A buffer vessel is clamped to a gel column by a ring nut. This part is the vessel's outlet, through which buffer and current reach the gel. Heights are from the column's flat sealing shoulder.

- Column: a collar of 50.4 mm diameter rises 21 mm inside the part. An O-ring lies in the shoulder, in a groove from 53 to 59.8 mm diameter.
- Ring nut: M68 × 2, slipped over this part from above before the vessel's floor is fitted. Its lip has a 61.6 mm opening and presses down at 6.5 mm. When tight, its top is at 9.5 mm; it must rise 9 mm to leave the thread.
- Vessel floor: 6.35 mm acrylic with a 57 mm hole, cemented on, nothing standing above it.
- Clamp load 110 N. The vessel must seal at any angle.
- Buffer to 50 °C, bleach. 300 a year.

The part is round throughout, so it is turned from acrylic, which cements to the floor with solvent. A plain flat face lets it seal on the O-ring at any angle.

The flange has to pass inside the nut's thread, whose minor diameter is about 65.8 mm, so I make it 65.4 mm. That leaves 1.9 mm a side under the nut's lip, and 110 N over this ring is only 0.3 MPa. The flange is 6.5 mm thick to meet the lip.

Above it the body is 61 mm, free in the nut. The floor's seat is at 21.5 mm, which gives the nut 12 mm to rise where it needs 9. A 56.9 mm spigot fills the floor's hole with 0.1 mm for cement and ends flush with its top. The 50.8 mm bore clears the collar by 0.2 mm a side, and its lower edge is chamfered to find the collar.

The part in build123d (millimetres):

```python
"""Neck."""

from build123d import *

UP = (Align.CENTER, Align.CENTER, Align.MIN)
EDGE = 0.5
CEMENT = 0.1  # play in solvent-cemented seats
SHOULDER_Z = 162
NUT_Z = 153
NUT_H = 18.5
NUT_LIP = 3
NECK_D, NECK_BORE = 61, 50.8
FLANGE_D, SPIGOT_D = 65.4, 57
FLOOR_Z = 183.5
FLOOR_T = 6.35
WALL_Z = FLOOR_Z + FLOOR_T

flange, seat, top = NUT_Z + NUT_H - NUT_LIP - SHOULDER_Z, FLOOR_Z - SHOULDER_Z, WALL_Z - SHOULDER_Z
with BuildPart() as part:
    for d, height in ((FLANGE_D, flange), (NECK_D, seat), (SPIGOT_D - CEMENT, top)):
        Cylinder(d / 2, height, align=UP)
    Hole(NECK_BORE / 2)
    chamfer(part.edges().group_by(Axis.Z)[0], EDGE)

result = part.part
```
